Two 20 × 32 × 7 mm ball bearings stand 2 mm apart in the waist of a fighting robot, with a spacer of 29 mm bore, 2 ±0.02 mm wide and with 0.05 mm of play a side in its seat, between their outer rings. This part must pass the force between the inner rings, 23.8 mm outside, when a 20 mm shaft with an 18.96 mm tip is pressed through from above and a gear from below with an estimated 2.5 kN, so that none of it crosses the balls. It lies loose in the stack until the shaft arrives and afterwards turns with it; 50 a year.

The part is a ring that fills the gap between the inner rings. Its faces are 23 mm outside and 20.1 in the bore, so they touch the inner rings only. At 2.5 kN their 98 mm² see 26 MPa, which 6061 carries easily.

The difficulty is finding the shaft. A plain ring could lie 3 mm off centre in the outer spacer, and the shaft would jam on it. A rib of 28.4 mm keeps it within 0.3 mm, or 0.35 with the outer spacer's own play. The shaft's tip has 0.57 mm a side in the bore, so it always enters. Once the shaft is in, at least 0.2 mm is left round the rib, and it turns free.

The rib stands back 0.5 mm from both faces, clear of the outer rings and shields.

The width is 2 ±0.02 mm. The two spacers then differ by 0.04 mm at most, which keeps preload off the bearings. Bore, rib and faces are turned in one chucking.

The part in CadQuery (millimetres):

```python
"""Inner spacer. Backs the upper inner ring against the lower one, so that no pressing force crosses the balls.
Its rib centres it in the outer spacer until the spindle is in."""

import cadquery as cq

WAIST_BEARING = (20, 32, 7)
WAIST_SPACER = 2
WAIST_LIP_D = 29
SPACER_PLAY = 0.1
SPACER_RIB, SPACER_RELIEF = WAIST_LIP_D - 0.6, 0.5  # the inner spacer's rib, and how far it stands back from each bearing
SPINDLE_NECK = 23

SPACER_BORE = WAIST_BEARING[0] + SPACER_PLAY

spacer = (
    cq.Workplane("XY")
    .circle(SPINDLE_NECK / 2)
    .extrude(WAIST_SPACER)
    .union(
        cq.Workplane("XY", origin=(0, 0, SPACER_RELIEF))
        .circle(SPACER_RIB / 2)
        .extrude(WAIST_SPACER - 2 * SPACER_RELIEF)
    )
    .faces(">Z")
    .workplane(origin=(0, 0, WAIST_SPACER))
    .hole(SPACER_BORE)
)

result = spacer
```
